A powered prosthetic hand holds its grip with rollers that wedge inside this ring. The ring itself may slip in its housing when the hand is forced. Heights are from the housing's floor.
- Six hardened rollers, 2 mm by 4 mm, wedge at 8° with their centres on a 6 mm radius. Three carry load in either direction.
- Outside, a bought tolerance ring, 4 mm wide, fills the gap between a 17 mm seat and the housing's 18 mm bore. It slips at 0.75 N m.
- From 4.3 mm up, the housing's bore is 19 mm, and a 14.8 mm carrier disc turns inside.
- A ring gear ends at 5.7 mm. Its two opposite tangs, 3.9 mm wide, reach down to 4.5 mm and must be locked to this ring.
- Greased; 1,200 a year.

The rollers set the material. At slip, 0.75 N m on a 7 mm radius, shared by three rollers, is 36 N each along the track. With an 8° wedge the force leans 4° from the radius, so each roller presses outward with 36 / tan 4° = 510 N. That needs a hard track, so the ring is turned from 100Cr6, hardened, and ground inside and out.

The bore is 14 mm and the clutch seat 17 mm, which leaves a 1.5 mm wall. Above the seat the ring widens to a crown of 18.8 mm, which uses the housing's larger bore. The crown is bored to 15.2 mm and clears the carrier by 0.2 mm all round. A single 4 mm slot, cut straight across the crown, takes both tangs in one pass.

CAD program (build123d, mm):

```python
"""Lock ring."""

from build123d import *

LOW = (Align.CENTER, Align.CENTER, Align.MIN)


def half_section(*corners):
    """(radius, z) points of a turned piece, from corners (diameter, z) or (diameter, z, chamfer)."""
    spots, points = [Vector(c[0] / 2, c[1]) for c in corners], []
    for i, (corner, spot) in enumerate(zip(corners, spots)):
        sides = [spots[i - 1], spots[(i + 1) % len(spots)]]
        points += [spot + (side - spot).normalized() * corner[2] for side in sides] if corner[2:] else [spot]
    return [(p.X, p.Y) for p in points]


LOCK_D = 17
LOCK_BORE = 14
LOCK_H = 4.2
CROWN_D, CROWN_BORE, CROWN_FROM, CROWN_TO = 18.8, 15.2, 4.5, 5.7  # the lock ring's crown, round the last carrier
KEY_SLOT = 4
LOCK_RING_SECTION = half_section((LOCK_BORE, 0), (LOCK_D, 0, 0.3), (LOCK_D, CROWN_FROM), (CROWN_D, CROWN_FROM), (CROWN_D, CROWN_TO),
                                 (CROWN_BORE, CROWN_TO), (CROWN_BORE, LOCK_H), (LOCK_BORE, LOCK_H))


def turned(section):
    with BuildPart() as part:
        with BuildSketch(Plane.XZ):
            Polygon(*section, align=None)
        revolve(axis=Axis.Z)
    return part.part


with BuildPart() as ring:
    add(turned(LOCK_RING_SECTION))
    with Locations((0, 0, LOCK_H)):
        Box(2 * CROWN_D, KEY_SLOT, CROWN_TO - LOCK_H, align=LOW, mode=Mode.SUBTRACT)

result = ring.part
```
